On the idle side of a robot's shoulder joint, this journal is fixed to the turning arm and runs in a bearing in the fixed lobe. The arm's hub has a 95.5 mm seat with four M3 threads on an 89.5 mm circle; taking the seat's floor as zero, the bearing, 80 × 96 × 8 mm, begins at 6 mm. Its outer ring floats, so the journal must keep hold of the inner one. A motor brake 56 mm across stands in the middle, and cables of 7.5 and 6.5 mm pass beside it; a rubber ring, pressed into the bore's outer end, keeps them off the steel there. Swinging the arm can load the bearing with 1.5 kN. Technicians must be able to draw the bearing undamaged, from outside, to reach the motor. It lives behind a closed cover; 400 a year.

Brake and cables set the bore. At 74 mm it leaves 9 mm beside the brake for the 7.5 mm cable, and 3 mm of wall under the bearing. Slots for a puller part that wall into three strips, each about 70 mm wide. If one strip took the whole 1.5 kN on a 4 mm lever, it would see about 57 MPa even if it were flat, which C45 carries easily. Turned from thick tube, it wastes little steel.

A 3 mm flange sits in the seat and a 3 mm shoulder brings the inner ring to its place. Beyond the bearing, a groove 78.2 mm across takes a snap ring, which holds the inner ring.

The flange screws lie under the bearing, so the bearing must come off first. The three slots, 10 mm wide, go through the journal and on into the shoulder, so a puller's claws can reach 1.5 mm outward behind the inner ring's face. They stop 1 mm short of the shoulder's outer edge, so the shoulder stays closed all round; the seats for the four screw heads only notch that edge, 0.75 mm deep.

On the arm's side the bore opens with a 5 mm bevel, so the cables do not bend over a sharp edge.

The part in CadQuery (millimetres):

```python
"""J2 stub. The floor of the hub's seat is at z = 3, and the bearing lies below, from z = -3 to z = -11."""

import cadquery as cq

CLEAR = {3: 3.4, 4: 4.5, 5: 5.5, 8: 9, 10: 11}
LEAD_IN = 0.4

FIT = 0.04
J2_BEARING = (80, 96, 8)
J2_ABUTMENT = (85, 3)
SNAP_GROOVE = (78.2, 2.2)
PULLER_SLOT, PULLER_GRIP = 10, 1.5
POCKET = {3: 6, 4: 8, 5: 10}


def stub_profile(d, bore, length, flange, shoulder, mouth):
    return (
        (flange[0] / 2, 0),
        (flange[0] / 2, flange[1] - LEAD_IN),
        (flange[0] / 2 - LEAD_IN, flange[1]),
        (bore / 2 + mouth, flange[1]),
        (bore / 2, flange[1] - mouth),
        (bore / 2, -length + LEAD_IN),
        (bore / 2 + LEAD_IN, -length),
        (d / 2 - LEAD_IN, -length),
        (d / 2, -length + LEAD_IN),
        (d / 2, -shoulder[1]),
        (shoulder[0] / 2, -shoulder[1]),
        (shoulder[0] / 2, 0),
    )


def puller_slots(d, length, start, count):
    """They end under the inner ring's face, so that the shoulder stays closed all round."""
    run = 12
    middle = d / 2 + PULLER_GRIP - PULLER_SLOT / 2 - run / 2
    return (
        cq.Workplane("XY")
        .polarArray(middle, start, 360, count)
        .slot2D(run + PULLER_SLOT, PULLER_SLOT)
        .extrude(-length)
    )


def washer(d, bore, thick, level):
    return cq.Workplane("XY", origin=(0, 0, level)).circle(d / 2).circle(bore / 2).extrude(thick)


def stub(
    d,
    bore,
    length,
    flange,
    holes,  # radius, number
    shoulder,  # for the inner ring: diameter, length
    mouth,
    slots,  # slots for a puller's claws: first angle, number
    groove,  # for a snap ring: diameter, distance from the flange, width
    screw=3,
):
    """Hollow journal on the idle side of a joint: flange above z = 0, journal below."""
    across, start, width = groove
    places = cq.Workplane("XY").polarArray(holes[0], 0, 360, holes[1])
    flange_screws = places.circle(CLEAR[screw] / 2).extrude(flange[1])
    screw_seats = places.circle(POCKET[screw] / 2).extrude(-shoulder[1])
    return (
        cq.Workplane("XZ")
        .polyline(stub_profile(d, bore, length, flange, shoulder, mouth))
        .close()
        .revolve(360, (0, 0, 0), (0, 1, 0))
        .cut(washer(d + 1, across, width, -start - width))
        .cut(flange_screws)
        .cut(screw_seats)
        .cut(puller_slots(d, length, *slots))
    )


result = stub(
    d=J2_BEARING[0] + 0.01,
    bore=74,
    length=15,
    flange=(95.5 - FIT, 3),
    holes=(44.75, 4),
    shoulder=J2_ABUTMENT,
    mouth=5,
    slots=(45, 3),
    groove=(SNAP_GROOVE[0], J2_ABUTMENT[1] + J2_BEARING[2], SNAP_GROOVE[1]),
)
```
